- A fixed ring that carries two wheel rims outside and a thruster inside; its neck joins it to a hub.
- Datum: wheel centre; z outboard, hub toward -y.
- Bearings: 120.65 bore, 6.35 wide, inner faces at z = ±20, each kept by a snap ring.
- Between the rims, |z| < 12.5, a belt rib passes at radius 73.
- Propeller: sweeps radius 54.7. Motor: 37 across, base at z = -16, M3 at x = ±9.5, with a 12 mm lead boss behind.
- Hub socket: 22.1 bore, mouth at y = -87; screws from the back at y = -91 and -98. The neck may reach y = -107.
- The 3.5 mm lead leaves through the neck.
- One in three also takes a 6 mm shaft on the neck's axis, its 8 × 10 bush, and a pinion 24.6 across at y = -61.5 to -69.5. The pinion drives teeth on the side of the rim at -z, which turn at radius 61.5 to 69.5 and reach in to z = -8.6.
- Load: 245 N across the neck at the wheel's centre, or 196 N along z at the tread, 83.5 further out. Sea, sand. 120 a year.

Ring, motor arm, neck and a curved lead channel in one piece can only be printed, so it is PA12 powder. The fits are then machined: bearing seats turned, neck milled, bush seat reamed.

The bore is 114, which leaves 2.3 to the propeller. The wall is 2 mm, and a band of radius 72.3 fills the gap between the rims, 0.7 under the belt's rib. Under the band the sides are open, which leaves room for the rim's teeth. Barbs at both ends hold the snap rings.

A single arm carries the motor's plate, so little stands in the water's way. Every duct has the pinion's pocket and bore, and one part serves all places.

The neck is 22 thick. At the socket's mouth the load along z is the worst: 196 N × 0.17 m = 33 N m, about 33 MPa with its two bores. Printed PA12 stands some 45, so the neck needs a load test.

The part in CadQuery (millimetres):

```python
"""Duct. Fixed ring with its neck, the motor's strut and mount, and the seats of both rims. The hub lies toward -y."""

import math
import cadquery as cq

WHEEL_CIRCLE = 175  # hub to wheel centre
WHEEL_HALF, DUCT_R, DUCT_WALL = 30, 57, 2
BAND_HALF, BAND_R = 12, 72.3  # the fixed band between the two rims
RACE_IN = 120.65 / 2
RACE_W = 6.35
RACE_Z = 20
RACE_SHOULDER = 0.9
BARB_R, BARB = 59.2, 0.4  # barbs on duct and rim keep the bearing in
NECK_D = 22
PLUG_R = 68
NECK_SCREWS = (77, 84)
PROP_Z = 14
THRUSTER_D = 37
THRUSTER_L = 30
THRUSTER_BASE = 32
THRUSTER_SCREWS = 9.5
THRUSTER_Z = PROP_Z - THRUSTER_L
LEAD_D, OUTLET_D, OUTLET_L = 3.5, 12, 6  # the thruster's maker pots its lead in a boss under the base
LEAD_WAY = [(0, -6, -19.5), (0, -22, -20), (7, -42, -15), (13.6, -55, -7.5), (16.2, -62, -2.8), (16.1, -68, -1), (13.6, -75, 0), (8.4, -86, 0), (7.6, -95, 0), (7.8, -104, 0), (8.6, -109, 0)]
MODULE = 2
PINION_TEETH = 10
PINION_SHIFT = 0.15
CROWN_TEETH = 65
TOOTH_W = 8
CROWN_R = MODULE * CROWN_TEETH / 2
CROWN_TIP = 8.6
CROWN_ROOT = 12.8
CROWN_IN, CROWN_OUT = CROWN_R - 3.5, CROWN_R - 3.5 + TOOTH_W
PINION_TIP = MODULE * (PINION_TEETH / 2 + 1 + PINION_SHIFT)
TRACK_SHAFT = 6
BUSH_D, BUSH_L, BUSH_WAY, BUSH_FLOOR = 8, 10, 8.5, 71  # the pinion's bearing in the duct's neck
TAP_PILOT = 2.3  # for 2.9 mm tapping screws


def rod(start, end, d):
    """A cylinder on the y axis, from start down to end."""
    return cq.Workplane("XZ", origin=(0, start, 0)).circle(d / 2).extrude(start - end)


def section(points, angle=360):
    """A half section of (radius, z) corners, revolved about z."""
    return cq.Workplane("XZ").polyline(points).close().revolve(angle, (0, 0, 0), (0, 1, 0))


def oval(origin, a, b):
    """A closed fair curve with half axes a and b, square to y."""
    points = [(a * math.cos(k * math.pi / 8), b * math.sin(k * math.pi / 8)) for k in range(16)]
    return cq.Workplane("XZ", origin=origin).spline(points, periodic=True, parameters=list(range(17)), makeWire=True).val()


def loft(ovals):
    return cq.Workplane(obj=cq.Solid.makeLoft(ovals))


def channel(points, d):
    path = cq.Workplane("XY").spline(points)
    start = cq.Plane(origin=points[0], normal=path.val().tangentAt(0))
    return cq.Workplane(start).circle(d / 2).sweep(path)


def along_y(points):
    """A half section of (radius, y) corners, revolved about y."""
    return cq.Workplane("XY").polyline(points).close().revolve(360, (0, 0, 0), (0, 1, 0))


DUCT_BARB = [(BARB_R - 0.2, WHEEL_HALF), (BARB_R + BARB, WHEEL_HALF - 1.2), (BARB_R + BARB, WHEEL_HALF - 1.6)]
DUCT_GROOVE = (RACE_Z + RACE_W - 0.1, DUCT_BARB[-1][1])

seat = RACE_IN
half = [(DUCT_R, WHEEL_HALF - 1.5), (DUCT_R + 1.2, WHEEL_HALF), *DUCT_BARB,
        (BARB_R, DUCT_GROOVE[1]), (BARB_R, DUCT_GROOVE[0]), (seat - 0.4, DUCT_GROOVE[0]), (seat, RACE_Z + RACE_W - 0.5), (seat, RACE_Z), (seat + RACE_SHOULDER, RACE_Z),
        (seat + RACE_SHOULDER, RACE_Z - 2), (DUCT_R + DUCT_WALL, RACE_Z - 5), (DUCT_R + DUCT_WALL, 1), (BAND_R - 1.7, 1), (BAND_R - 1.7, BAND_HALF), (BAND_R, BAND_HALF)]
neck_end, pocket = PLUG_R - WHEEL_CIRCLE, PINION_TIP + 0.6
inside = cq.Workplane("XY").cylinder(40, BAND_R - 1.2)

duct = section(half + [(r, -z) for r, z in half[::-1]])
root = [(DUCT_R + 1, 1 - BAND_HALF), (CROWN_IN - 1, 1 - BAND_HALF), (CROWN_IN - 1, 1 - CROWN_TIP), (BAND_R - 1, 1 - CROWN_TIP), (BAND_R - 1, BAND_HALF - 1), (DUCT_R + 1, BAND_HALF - 1)]
duct = duct.union(section(root, 56).rotate((0, 0, 0), (0, 0, 1), -118))  # root of the neck
neck = along_y([(0, neck_end), (NECK_D / 2 - 0.6, neck_end), (NECK_D / 2, neck_end + 0.6), (NECK_D / 2, 1.6 - BAND_R), (0, 1.6 - BAND_R)])
duct = duct.union(neck.cut(inside))
fairing = loft([oval((0, -y, 0), wide, high) for y, wide, high in ((65, 24, 11.6), (74, 18.6, 11.5), (86, 11.8, 11.3))])
duct = duct.union(fairing.cut(inside))
mount = section([(0, THRUSTER_Z), (THRUSTER_D / 2, THRUSTER_Z), (THRUSTER_D / 2, THRUSTER_Z - 8), (THRUSTER_D / 2 - 4, THRUSTER_Z - 12), (0, THRUSTER_Z - 12)])
duct = duct.union(mount)
strut = loft([oval((x, -y, z), wide, high)
              for x, y, z, wide, high in ((0, 12, -21.5, 8, 5), (0, 24, -20.5, 8.5, 5.5), (3.5, 42, -15, 10, 6.5), (7, 60, -7, 15.5, 8))])
duct = duct.union(strut.intersect(cq.Workplane("XY").cylinder(60, DUCT_R + 1)))

duct = duct.cut(rod(-DUCT_R - DUCT_WALL, -CROWN_OUT - 0.5, 2 * pocket))  # room for the pinion and its clip
room = (
    cq.Workplane("XY")
    .box(2 * pocket, CROWN_OUT + 0.5 - DUCT_R - DUCT_WALL, CROWN_ROOT + 1, centered=(True, False, False))
    .translate((0, -CROWN_OUT - 0.5, -CROWN_ROOT - 1))
    .intersect(cq.Workplane("XY").cylinder(40, BAND_R - 1.7))
)
duct = duct.cut(room)
for start, d in ((-CROWN_R, TRACK_SHAFT + 0.6), (-BUSH_FLOOR, BUSH_D), (-BUSH_FLOOR - BUSH_L, BUSH_WAY)):
    duct = duct.cut(rod(start, neck_end, d))
duct = duct.cut(channel(LEAD_WAY, LEAD_D + 0.6))

top = cq.Workplane("XY", origin=(0, 0, THRUSTER_Z))
duct = duct.cut(top.circle(OUTLET_D / 2 + 0.5).extrude(-OUTLET_L - 0.5))
feed = THRUSTER_BASE / 2 - 1
duct = duct.cut(top.center(0, -feed / 2).rect(LEAD_D + 1, feed).extrude(2 - OUTLET_L))  # the lead is fed in here as the thruster comes down

under = cq.Workplane(cq.Plane(origin=(0, 0, THRUSTER_Z - 12), xDir=(1, 0, 0), normal=(0, 0, -1)))
duct = (
    duct.copyWorkplane(under)
    .pushPoints([(-THRUSTER_SCREWS, 0), (THRUSTER_SCREWS, 0)])
    .cboreHole(3.4, 6, 3.5, 12)
)
duct = duct.cut(
    cq.Workplane("XY")
    .pushPoints([(0, y - WHEEL_CIRCLE) for y in NECK_SCREWS])
    .circle(TAP_PILOT / 2)
    .extrude(-NECK_D)
)

result = duct
```
